- Job: under the head of an M6 cap screw, holds a keyed pinion against the shoulder of a servo motor's shaft.
- It serves two joints of a robot arm. One pinion has a 22 mm bore, with a keyway that reaches 13.8 mm from the axis; the other has a 16 mm bore.
- Datum: the pinion's end face. The shaft ends 1 mm inside it, so the part spans the open bore.
- Room: a round chamber, 44 mm across at the smaller pinion. Its floor is 11 mm from the datum. The screw's head is 10 mm across and 6 mm high.
- Load: up to 10 kN from the screw; the motor starts, stops and reverses all day.
- Environment: gear grease.
- Number: 4,000 a year.

The part is a small plate loaded at its middle and carried at its rim, so bending settles it. One size has to serve both bores. At 28 mm, with its edges broken, it still bears on a ring about 2 mm wide round the larger bore.

The room is 11 mm deep and the screw's head takes 6. A thickness of 4 mm leaves 1 mm free under the head.

On a section through the middle, 10 kN gives 10,000 × (12.5 − 4.15)/π = 26,600 N mm. The section is (28 − 6.6) × 4²/6 = 57 mm³, so the mean stress is about 470 MPa. Mild steel would dish and let the pinion come loose. Tempered 42CrMo4 yields at 750 MPa in this size. At the edge of the hole the stress passes 1,000 MPa by plate theory, so a little metal yields there when the screw is first tightened. The whole section yields only at 750 × (28 − 6.6) × 4²/4 = 64,200 N mm, 2.4 times the load, so the washer doesn't dish.

It is turned from tempered bar and parted off, so it needs no heat treatment afterwards. The hole is 6.6 mm for the M6 screw, and the rim has 0.5 mm chamfers.

CAD program (build123d, mm):

```python
"""Pinion washer. The screw's head bears on z = 0; the face at z = 4 lies on the pinion's end face, the datum."""

import math
from dataclasses import dataclass
from build123d import *

@dataclass(frozen=True, eq=False)
class Screws:
    """A group of like screws. The z of the joint face points to the heads; grip runs from that face to under them."""
    name: str
    face: Location
    spots: list
    d: float
    length: float
    grip: float
    kind: str = "ISO4762"
    through: float = 0  # thickness of the wall, where the thread runs right through it


@dataclass(frozen=True)
class Gear:
    """Involute spur teeth of 20 degrees."""
    module: float
    teeth: int
    shift: float = 0
    thinned: float = 0  # off each tooth, where it is not a twentieth of the module

    @property
    def tip(self):
        return self.module * (self.teeth + 2 + 2 * self.shift)

    @property
    def backlash(self):
        return self.thinned or 0.05 * self.module


@dataclass(frozen=True)
class Motor:
    """AC servo motor. Its flange face is z = 0 and its shaft points to -z."""
    name: str
    rating: str
    side: float
    pilot: float
    circle: float
    screw: float
    flange: float
    body: float
    length: float
    shaft: float
    reach: float
    key: float
    grams: float
    plugs: tuple = ()  # round plugs for power and encoder
    outlets: tuple = ()  # without them, its two sunk sockets: to the side, and behind the flange


@dataclass(frozen=True)
class Plug:
    """A sealed round plug with a right-angled shell."""
    kind: str
    thread: float
    d: float
    high: float
    tail: float
    pitch: float = 1


@dataclass(frozen=True, eq=False)
class Reducer:
    """Two-stage cycloidal reducer. The carrier's face is z = 0, and z points to the motor."""
    joint: str
    rating: str
    place: Location
    flange: float
    body: float
    spigot: float
    carrier: float
    pins: int
    pin: float
    throw: float
    sun: Gear
    planet: Gear
    cranks: int
    hollow: bool
    grams: tuple  # case, carrier, each main bearing, each crank, the two discs, input


def polar(radius, angle, centre=(0, 0)):
    return centre[0] + radius * math.cos(math.radians(angle)), centre[1] + radius * math.sin(math.radians(angle))


def apart(a, b):
    """Centre distance of two gears."""
    return a.module * (a.teeth + b.teeth) / 2


FLIP = Rot(180, 0, 0)
FLOOR = Location()
LEAD_IN = 0.5
CLEARANCE = {3: 3.4, 4: 4.5, 5: 5.5, 6: 6.6, 8: 9, 10: 11, 12: 13.5}  # ISO 273, medium
M17 = Plug("M17", 17, 20, 26, 26)
SHELL_20 = Plug("heavy-duty", 1.25 * IN, 36, 28, 36, IN / 18)  # MIL-DTL-5015, thread 1 1/4-18 UNEF
LARGE = Motor("Large motor", "AC servo motor 200 V 2 kW, 9.5 N m, 24 V brake, absolute encoder, shaft seal", 130, 110, 145, 8, 15, 182, 216, 22, 36, 6, 10000, (SHELL_20, M17))
CARRIER_Z = 245
J1 = Reducer("J1", "hollow cycloidal reducer, RV-100C class, 36.75:1, 980 N m", Pos(0, 0, CARRIER_Z), 250, 238, 210, 174, 52, 5, 1.2, Gear(1.5, 48), Gear(1.5, 33), 3, True, (8800, 5500, 400, 250, 1600, 1600, 470))
MOTOR_SEAT = 120
PINION_TEETH = (83, 99)
PINION_WASHER = (28, 4)  # bridges the pinion's bore and clamps it on the motor shaft's shoulder
PINION_WASHER_AT = PINION_TEETH[0] - PINION_WASHER[1]
J1_WHEEL, J1_PINION, J1_MOTOR_ANGLE = Gear(2, 84), Gear(2, 21), 80
J1_MOTOR_SPOT = polar(apart(J1_WHEEL, J1_PINION), J1_MOTOR_ANGLE)
J1_SEAT = J1.place
J1_MOTOR = J1_SEAT * Pos(*J1_MOTOR_SPOT, MOTOR_SEAT)
J1_PINION_SCREW = Screws("J1 pinion screw", J1_MOTOR * Pos(0, 0, -LARGE.reach) * FLIP, [(0, 0)], 6, 16, MOTOR_SEAT - LARGE.reach - PINION_WASHER_AT)


def outline(corners):
    """A polygon from (x, y) or (x, y, corner radius)."""
    with BuildSketch() as shape:
        area = sum(a[0] * b[1] - a[1] * b[0] for a, b in zip(corners, [*corners[1:], corners[0]]))
        Polygon(*[c[:2] for c in (corners if area > 0 else corners[::-1])], align=None)
        for x, y, *radius in corners:
            if radius and radius[0]:
                fillet(shape.vertices().sort_by_distance((x, y, 0))[0], radius[0])
    return shape.sketch


def spun(profile, at=FLOOR, spots=((0, 0),), mode=Mode.ADD):
    """Revolves a profile of (diameter, z) or (diameter, z, corner radius) about each spot."""
    with BuildPart() as turned:
        revolve(Plane.XZ * outline([(d / 2, *rest) for d, *rest in profile]), Axis.Z)
    return add([at * Pos(*spot) * turned.part for spot in spots], mode=mode)


def stepped(outside, inside=()):
    """A turned profile from steps of (diameter, z0, z1), rising in z, with a cone across any gap between them; each square outer corner from 8 mm up gets a lead-in."""
    loop = [p for d, z0, z1 in outside for p in ((d, z0), (d, z1))]
    loop += [p for d, z0, z1 in reversed(inside or [(0, outside[0][1], outside[-1][2])]) for p in ((d, z1), (d, z0))]
    profile = []
    for before, (d, z), after in zip([loop[-1], *loop], loop, [*loop[1:], loop[0]]):
        come, go = Vector((d - before[0]) / 2, z - before[1]), Vector((after[0] - d) / 2, after[1] - z)
        if d >= 8 and come.cross(go).Z > 0 and abs(come.dot(go)) < 1e-6:
            size = LEAD_IN if min(come.length, go.length) > 1.4 else 0.2
            profile += [(d + 2 * v.X, z + v.Y) for v in (come.normalized() * -size, go.normalized() * size)]
        else:
            profile.append((d, z))
    return profile


PINION_WASHER_PROFILE = stepped([(PINION_WASHER[0], 0, PINION_WASHER[1])], [(CLEARANCE[J1_PINION_SCREW.d], 0, PINION_WASHER[1])])

with BuildPart() as washer:
    spun(PINION_WASHER_PROFILE)

result = washer.part
```
